On each arm of a gripper a 23 mm round jaw end slides out through this piece, which has to keep coolant and grit outside to IP67 at up to 130 °C. From the arm's end face, 35 mm wide, the jaw end reaches out to 11 mm when closed; when it opens by 6.3 mm its rear face comes out to 5.3 mm, and it must not leave its lip seal, 23 x 28 x 3 mm. The arm offers a 25.2 mm socket, 1.4 mm deep and centred on the jaw, and four M3 threads, 6.5 mm deep, on a 28 x 22.5 mm grid round the same centre, with room 16 mm above and below that centre; 1,500 a year.

The seal's place follows from the jaw's travel. Its groove starts 6 mm from the arm, 0.7 mm beyond the jaw end's rear face at full travel. With 3.2 mm of groove and a 1.2 mm lip outside it, the cap is 10.4 mm thick, and the closed jaw end still stands 0.6 mm proud.

I mill it from 6061-T6 flat bar and hard-anodise it. Pilot, bore and both seal grooves are cut in one set-up, so the seal runs true to the jaw. The bore is 23.5 mm, 0.25 mm clear a side, and only the lip touches.

A 25.12 mm pilot centres the cap. An O-ring of 1.5 mm cord lies round it in a groove 1.15 mm deep, squeezed by 23%, while the faces meet metal to metal.

The four screw heads are sunk 3.8 mm. Their counterbores leave 0.9 mm to the lip seal's groove and run out into the cap's edge chamfer.

CAD program (FreeCAD, mm):

```python
"""End cap."""

import FreeCAD as App
import Part
from FreeCAD import Vector

FRONT_Z = 49
JAW_Z = 33.25
GLAND = 1.15
CLEARANCE = {2.5: 2.9, 3: 3.4, 5: 5.5, 6: 6.6}  # ISO 273, medium
MOUTH = 0.2  # chamfer at the bore's outer end
LEAD_IN = 0.3
ARM_W = 35
SOCKET_D = 25.2
END_D = 23
CAP_T = 10.4
CAP_H = 2 * (FRONT_Z - JAW_Z)
CAP_CORNER = 2
CAP_CHAMFER = 1
CAP_BORE_D = END_D + 0.5
CAP_PILOT_L, CAP_PILOT_PLAY = 1.2, 0.08  # the play is before anodising
CAP_PILOT_D = SOCKET_D - CAP_PILOT_PLAY
CAP_GROOVE_D = 29
CAP_SCREW = (3, 12)
CAP_SCREW_GRID = (28, 22.5)
CAP_SINK_D, CAP_SINK_DEPTH = 6.1, 3.8
SEAL_D = 28
SEAL_GROOVE_W, SEAL_GROOVE_Z = 3.2, 6

CAP_SCREWS = [(i * CAP_SCREW_GRID[0] / 2, j * CAP_SCREW_GRID[1] / 2) for i, j in ((1, 1), (-1, 1), (-1, -1), (1, -1))]


def cap_outline():
    x, y, c = ARM_W / 2, CAP_H / 2, CAP_CORNER
    points = [(x, c - y), (x, y - c), (x - c, y), (c - x, y), (-x, y - c), (-x, c - y), (c - x, -y), (x - c, -y)]
    return Part.Face(Part.makePolygon([Vector(px, py, 0) for px, py in points + points[:1]]))


bore, pilot = CAP_BORE_D / 2, CAP_PILOT_D / 2
cap = cap_outline().extrude(Vector(0, 0, CAP_T))
cap = cap.makeChamfer(CAP_CHAMFER, [e for e in cap.Edges if e.BoundBox.ZMin > CAP_T - 0.01])

# Pilot, with the O-ring's groove round it
cap = cap.cut(Part.makeCylinder(CAP_GROOVE_D / 2, GLAND))
cap = cap.multiFuse([
    Part.makeCone(pilot - LEAD_IN, pilot, LEAD_IN, Vector(0, 0, -CAP_PILOT_L)),
    Part.makeCylinder(pilot, GLAND + CAP_PILOT_L - LEAD_IN, Vector(0, 0, LEAD_IN - CAP_PILOT_L)),
]).removeSplitter()

cap = cap.cut(Part.makeCylinder(bore, CAP_T + CAP_PILOT_L, Vector(0, 0, -CAP_PILOT_L)))
cap = cap.cut(Part.makeCylinder(SEAL_D / 2, SEAL_GROOVE_W, Vector(0, 0, SEAL_GROOVE_Z)))
cap = cap.cut(Part.makeCone(bore, bore + MOUTH, MOUTH, Vector(0, 0, CAP_T - MOUTH)))

for x, y in CAP_SCREWS:
    cap = cap.cut(Part.makeCylinder(CLEARANCE[CAP_SCREW[0]] / 2, CAP_T, Vector(x, y, 0)))
    cap = cap.cut(Part.makeCylinder(CAP_SINK_D / 2, CAP_SINK_DEPTH, Vector(x, y, CAP_T - CAP_SINK_DEPTH)))

result = cap.removeSplitter()
Part.show(result)
```
